- One of two parallel bars that hold a transformer inside an oil-filled subsea box, without a screw piercing the box's wall.
- Datum: the transformer's centre. The bars' middle lines lie 130 to each side.
- Transformer: 58 kg. Its foot is 10 thick and 300 long; on each bar it has two M10 × 20 screws, 130 each way from the centre.
- An earth lug, 1.2 thick, has an M6 × 10 screw, 175 below the centre.
- A fibre tray, 4 thick at its fixing, has an M6 × 16 screw, 210 above.
- The wall behind is stainless, 9.5 thick, and has to stay oil-tight.
- The box leans, and a lift through waves doubles the weight.
- Yearly number: 4.

Screw length decides the thickness. The M10 screws reach 10 into the bar and the tray's M6 reaches 12. In 12.7 mm plate both end short of the wall, by 2.7 and 0.7. A 9.5 bar would let both press on it.

The bar is stainless 316, so it welds to the wall without a mixed joint and needs no paint in the oil. It is cut from plate with its holes and then tapped: two M10 at 130 each way, an M6 at 175 below and one at 210 above.

A length of 480 leaves 30 beyond the tray's screw, and the earth screw's centre lies 25 outside the transformer's foot. With 50 of width, the M10 threads have 20 of metal on each side. The load is small: 58 kg doubled is 1.1 kN over two bars, so edge welds hold it easily. The corners are rounded by 8.

The part in CadQuery (millimetres):

```python
"""Transformer rail. The origin is on the bar's middle line, level with the transformer's centre and 130 to its side, at half the bar's thickness; y points up the wall."""

import cadquery as cq

T13 = 12.7
EARTH_Y = -175
SPLICE_Y = 210
TRANSFORMER_SCREWS = [(x, y) for x in (-130, 130) for y in (-130, 130)]

result = (
    cq.Workplane("XY")
    .box(50, 480, T13)
    .edges("|Z")
    .fillet(8)
    .faces(">Z")
    .workplane(origin=(0, 0, 0))
    .pushPoints([(0, y) for x, y in TRANSFORMER_SCREWS if x > 0])
    .hole(10)
    .pushPoints([(0, EARTH_Y), (0, SPLICE_Y)])
    .hole(6)
)
```
